In a welding turntable this gear drives the table's hollow spindle at up to 5 rpm, at a quarter of its pinion's speed. Heights are from the spacer on which it stands.

- Spindle: 60 mm seat, with a flange at 22.5 mm that clamps the gear against the spacer. An 8 × 7 × 18 mm key is sunk 4 mm into it, centred at 11.25 mm.
- Pinion: 21 teeth, module 1.5, 20° pressure angle, hardened, 78.75 mm away, with teeth from −1 to +13 mm. Backlash comes from 0.1 mm of thinning on each gear.
- A fixed sheet guard: three sides 66.2 mm from the axis and the fourth, beyond the pinion, 98.2 mm, roof at 14.7 mm, with a 94 mm round opening in the roof.
- Torque: 30 N·m in work, 75 N·m at the motor's current limit, both ways.
- Greased, with some grinding dust.

Plan for 300 a year.

A quarter of the speed means 84 teeth, a 126 mm pitch circle and 129 mm over the tips. That leaves 1.7 mm to the guard's three near sides.

The teeth are 12 mm wide. The pinion overlaps them by 1 mm at each side, so small height errors don't shorten the contact. At 75 N·m the tooth force is 75 / 0.063 = 1,190 N, and root bending about 1,190 / (12 × 1.5 × 0.43) = 154 MPa. C45 carries that, and induction hardening protects the flanks from dust.

The guard's roof doesn't let the full disc reach the spindle's flange. Above the teeth the gear therefore narrows to a 74 mm hub, which passes through the opening and makes up the 22.5 mm. The hub also gives the key its length.

Blank, then hobbed teeth; the 60 mm bore is ground after hardening, so that it runs true. The keyway is broached through. Six 16 mm holes in the web take out about 0.1 kg.

The part in CadQuery (millimetres):

```python
"""Table gear. z = 0 is the axis about which the table tilts; the gear stands on its spacer at z = 52.5."""

from math import acos, cos, degrees, pi, radians, sin, tan
import cadquery as cq

PRESSURE_ANGLE = 20
CRADLE_TOP = 40
FACING = 0.5
HOUSING_SEAT = CRADLE_TOP - FACING
TABLE_TOP = 97
WEB_T = 10
WEB_UNDER = TABLE_TOP - WEB_T
SPINDLE_FLANGE_T = 12
GEAR_SEAT = 60
HOUSING_FLANGE_T = 9
GEAR_SPACER_T = 4
HOUSING_TOP = HOUSING_SEAT + HOUSING_FLANGE_T
MODULE = 1.5
GEAR_TEETH = 84
BACKLASH = 0.1
GEAR_W, GEAR_HUB, GEAR_HOLES, GEAR_HOLE_D, GEAR_HOLE_R = 12, 74, 6, 16, 48
GEAR_KEY_W = 8
GEAR_KEY_H = 7
GEAR_KEY_DEPTH = 4
GEAR_TOP = WEB_UNDER - SPINDLE_FLANGE_T
GEAR_BOTTOM = HOUSING_TOP + GEAR_SPACER_T
TEETH_TOP = GEAR_BOTTOM + GEAR_W


def polar(r, angle):
    return r * cos(radians(angle)), r * sin(radians(angle))


def half_section(*corners):
    """The half section of a round piece about z. Corners are (diameter, z), or (diameter, z, chamfer)."""
    spots, points = [cq.Vector(c[0] / 2, c[1]) for c in corners], []
    for k, (corner, spot) in enumerate(zip(corners, spots)):
        if len(corner) == 3:
            points += [spot + (other - spot).normalized() * corner[2] for other in (spots[k - 1], spots[(k + 1) % len(spots)])]
        else:
            points.append(spot)
    return cq.Workplane("XZ").polyline([(p.x, p.y) for p in points]).close()


def tooth_gap(module, teeth, backlash):
    """The gap between two involute teeth, about +x."""
    r, angle = module * teeth / 2, radians(PRESSURE_ANGLE)
    base, root, tip = r * cos(angle), r - 1.25 * module, r + 1.5 * module

    def half(radius):
        a = acos(min(base / radius, 1))
        return degrees((pi * module / 2 + backlash) / (2 * r) + tan(a) - a - tan(angle) + angle)

    start = max(base, root)
    radii = [start + (tip - start) * (k / 5) ** 1.5 for k in range(6)]
    left = [polar(v, half(v)) for v in radii]
    right = [polar(v, -half(v)) for v in radii]
    gap = cq.Workplane("XY", origin=(0, 0, GEAR_BOTTOM)).moveTo(*polar(root, half(root)))
    if start > root:
        gap = gap.lineTo(*left[0])
    gap = gap.spline(left[1:], includeCurrent=True).lineTo(*right[-1]).spline(right[-2::-1], includeCurrent=True)
    if start > root:
        gap = gap.lineTo(*polar(root, -half(root)))
    return gap.threePointArc((root, 0), polar(root, half(root))).close()


def tooth_gaps(teeth):
    """All gaps of a spur gear with a tooth on +x."""
    gap = tooth_gap(MODULE, teeth, BACKLASH).extrude(GEAR_W).val()
    return cq.Compound.makeCompound(
        [gap.rotate(cq.Vector(0, 0, 0), cq.Vector(0, 0, 1), (k + 0.5) * 360 / teeth) for k in range(teeth)]
    )


GEAR_KEYWAY = GEAR_SEAT / 2 + GEAR_KEY_H - GEAR_KEY_DEPTH + 0.3


def gear_blank():
    tip = MODULE * (GEAR_TEETH + 2)
    section = half_section((GEAR_SEAT, GEAR_BOTTOM, 0.4), (tip, GEAR_BOTTOM, 0.8), (tip, TEETH_TOP, 0.8), (GEAR_HUB, TEETH_TOP), (GEAR_HUB, GEAR_TOP, 0.5), (GEAR_SEAT, GEAR_TOP, 0.8))
    return section.revolve(360, (0, 0, 0), (0, 1, 0))


base_plane = cq.Workplane("XY", origin=(0, 0, GEAR_BOTTOM))
keyway = base_plane.box(GEAR_KEYWAY, GEAR_KEY_W, GEAR_TOP - GEAR_BOTTOM, centered=(False, True, False))
holes = (
    base_plane.polarArray(GEAR_HOLE_R, 180 / GEAR_HOLES, 360, GEAR_HOLES)
    .circle(GEAR_HOLE_D / 2)
    .extrude(GEAR_W)
)

result = gear_blank().cut(tooth_gaps(GEAR_TEETH)).cut(keyway).cut(holes)
```
